This is the middle housing of a 900 W servo motor: it holds the wound steel core, carries away about 110 W and passes on 19.3 N m. It fills 87.5 mm between two end housings, whose spigots are 5 mm long and 117 mm (front) and 122 mm (rear) in diameter. Four M5 tie bolts run past on a 135 mm circle, the first 58° from the horizontal. Measured from the front face, the core starts at 18 mm, is 45 mm long and 118.1 mm in diameter, and is potted in resin after fitting. On one side sits a connector box with a 48 × 43 mm foot centred at 59.5 mm and M3 screws at 39 × 35 mm. Leads pass out beneath it at 74.5 mm, through a grommet for a hole 11 mm along the shaft and 22 mm across, and an M4 earth screw sits at 48.5 mm, 14 mm below the middle. Stay within a 130 mm square, and leave its corners free: the motor's four M8 mounting screws, with 13 mm heads, go in there from behind, on a 145 mm circle at 45°. The motor works in wet surroundings at up to 40 °C; 10,000 a year.

The section is the same from end to end, so I extrude it in 6063-T6 and saw it to length. The die gives the cooling grooves and the 5.8 mm tie-bolt holes, which saves four drillings 87.5 mm deep.

Grooves are 3 mm wide at 6 mm pitch. They deepen from 1.5 to 9 mm toward the corners, following the round bore, and leave about 4.5 mm of wall around the core. The box side has only two, outside the box's foot, so the sealing face stays flat.

The raw 116 mm bore is turned to 117, 118 and 122 mm. The 0.5 mm step at 18 mm stops the core. The 118 mm seat is 0.1 mm tight, which 74 K of warming alone would undo. So the frame goes on hot over epoxy that sets at 150 °C: 130 K above the shop's 20 °C the gap is 0.176 − 0.1 = 0.076 mm, the epoxy fills it, and the seat stays tight up to that heat. Four pockets, 1.5 mm deep and 6 mm wide, are also cut behind the core for the potting resin to fill and lock. The M3 holes are blind, with 0.9 mm left under their flat floors (a tap drill's usual point would leave 0.58 mm), so water cannot follow the screws.

The part in CadQuery (millimetres):

```python
"""Frame."""

from math import cos, radians, sin
import cadquery as cq

LEAD = 0.5  # lead-in chamfers
PITCH = {2.5: 0.45, 3: 0.5, 4: 0.7, 5: 0.8, 8: 1.25}
REGISTER_H = 5
FRAME_X = 18
REAR_X = 105.5
FRAME_L = REAR_X - FRAME_X
FLAT, CORE_D, LAND, FIN_LAND = 63, 128, 42.5, 40.5  # from the axis: flats, and the sides of the corner reliefs
GROOVE_W, GROOVE_PITCH, GROOVE_FIRST, GROOVE_DEPTHS = 3, 6, 17.5, (1.5, 3.5, 6, 9)
FIN_R, SHALLOW_R = 1.3, 0.7  # fin tips, groove floors and arm corners; the shallowest groove
GROOVES = {0: (-3, -2, -1, 1, 2, 3), 90: (-3, -2, -1, 1, 2, 3, 4), 180: (-3, 3), 270: (-3, -2, -1, 1, 2, 3, 4)}  # side: grooves from its middle
TIE_PCD = 135
TIE_ANGLE = 58
TIE_HOLE = 5.8  # ISO 273 coarse, as the frame's holes stay as extruded
FRONT_REGISTER, REAR_REGISTER = 117, 122
WINDOW_X, WINDOW, WINDOW_R = 92.5, (11, 22), 3.5  # lead window under the box
EARTH_X = 66.5
EARTH_V = -14
EARTH_SEAT_D, EARTH_SEAT_DEPTH = 8.5, 0.2  # spot-faced and left bare of paint
STATOR_D = 118
RESIN_KEY_X, RESIN_KEY_D, RESIN_KEY_W, RESIN_KEY_DEPTH = 84, 20, 6, 1.5  # four pockets in the frame's bore lock the potted core both ways
STACK_X = 36
BOX_X = 77.5
BOX_PITCH = (39, 35)
BOX_THREAD = 4.3  # blind, so that no water passes the gasket along a screw


def polar(diameter, count, start=0.0):
    """Points on a bolt circle."""
    return [(diameter / 2 * cos(radians(start + 360 * k / count)), diameter / 2 * sin(radians(start + 360 * k / count))) for k in range(count)]


def pad(width, height, at=(0, 0), angle=0.0):
    """A rectangular bar as long as the frame, moved and then turned about the axis."""
    return cq.Workplane("XY").center(*at).rect(width, height).extrude(FRAME_L).rotate((0, 0, 0), (0, 0, 1), angle)


def drill_depth(size, thread):
    """Full-diameter depth of the tap drill under a blind thread."""
    return thread + 2 * PITCH[size]


def groove_places():
    """Side, offset from its middle and depth of each cooling groove."""
    return [(side, (GROOVE_FIRST + (abs(n) - 1) * GROOVE_PITCH) * n / abs(n), GROOVE_DEPTHS[abs(n) - 1]) for side, row in GROOVES.items() for n in row]


def is_shallow(edge):
    """Whether a lengthwise edge belongs to one of the shallowest grooves."""
    center = edge.Center()
    return min(abs(center.x), abs(center.y)) < GROOVE_FIRST + GROOVE_W


def frame_body():
    """Four arms on a round core, with all corners rounded; the sides with a fourth fin are narrower."""
    body = cq.Workplane("XY").circle(CORE_D / 2).extrude(FRAME_L).intersect(pad(2 * FLAT, 2 * FLAT))
    for side, row in GROOVES.items():
        land = FIN_LAND if 4 in row else LAND
        body = body.union(pad(FLAT, LAND + land, (FLAT / 2, (land - LAND) / 2), side))
    for side, offset, depth in groove_places():
        body = body.cut(pad(2 * depth, GROOVE_W, (FLAT, offset), side))
    body = body.edges("|Z").filter(is_shallow).fillet(SHALLOW_R)
    return body.edges("|Z").filter(lambda edge: not is_shallow(edge)).fillet(FIN_R)


TIES = polar(TIE_PCD, 4, TIE_ANGLE)
RESIN_KEYS = polar(STATOR_D + 2 * RESIN_KEY_DEPTH - RESIN_KEY_D, len(TIES), TIE_ANGLE)

CORE_STOP = STACK_X - FRAME_X  # the core stops here; the corner is undercut, and takes the spare epoxy
FRAME_BORE = [(REAR_REGISTER / 2 + LEAD, FRAME_L), (REAR_REGISTER / 2, FRAME_L - 2 * LEAD), (REAR_REGISTER / 2, FRAME_L - REGISTER_H - LEAD),
              (STATOR_D / 2 + LEAD, FRAME_L - REGISTER_H - LEAD), (STATOR_D / 2, FRAME_L - REGISTER_H - 3 * LEAD),
              (STATOR_D / 2, CORE_STOP + 4 * LEAD), (STATOR_D / 2 + LEAD, CORE_STOP + LEAD), (STATOR_D / 2 + LEAD, CORE_STOP), (FRONT_REGISTER / 2, CORE_STOP),
              (FRONT_REGISTER / 2, 2 * LEAD), (FRONT_REGISTER / 2 + LEAD, 0)]


def side_plane(distance, z):
    """On the connector side: x along the shaft, y to the top, z outward."""
    return cq.Plane(origin=(-distance, 0, z), xDir=(0, 0, 1), normal=(-1, 0, 0))


ties = cq.Workplane("XY").pushPoints(TIES).circle(TIE_HOLE / 2).extrude(FRAME_L)
bore = cq.Workplane("XZ").polyline([(0, FRAME_L), *FRAME_BORE, (0, 0)]).close().revolve(360, (0, 0), (0, 1))
# Where a keyseat cutter bites into the bore, behind the core.
resin_keys = cq.Workplane("XY", origin=(0, 0, RESIN_KEY_X - FRAME_X)).pushPoints(RESIN_KEYS).circle(RESIN_KEY_D / 2).extrude(RESIN_KEY_W)
frame = frame_body().cut(ties).cut(bore).cut(resin_keys)

box_plane = side_plane(FLAT, BOX_X - FRAME_X)
earth_plane = side_plane(FLAT, EARTH_X - FRAME_X)
window = cq.Workplane(box_plane).center(WINDOW_X - BOX_X, 0).rect(*WINDOW).extrude(-10).edges("|X").fillet(WINDOW_R)
earth_hole = cq.Workplane(earth_plane).center(0, EARTH_V).circle(4 / 2).extrude(-10)
earth_seat = cq.Workplane(earth_plane).center(0, EARTH_V).circle(EARTH_SEAT_D / 2).extrude(-EARTH_SEAT_DEPTH)
frame = frame.cut(window).cut(earth_hole).cut(earth_seat)

for diameter, depth in ((3, BOX_THREAD), (3 - PITCH[3], drill_depth(3, BOX_THREAD))):
    frame = frame.cut(cq.Workplane(box_plane).rarray(*BOX_PITCH, 2, 2).circle(diameter / 2).extrude(-depth))

result = frame
```
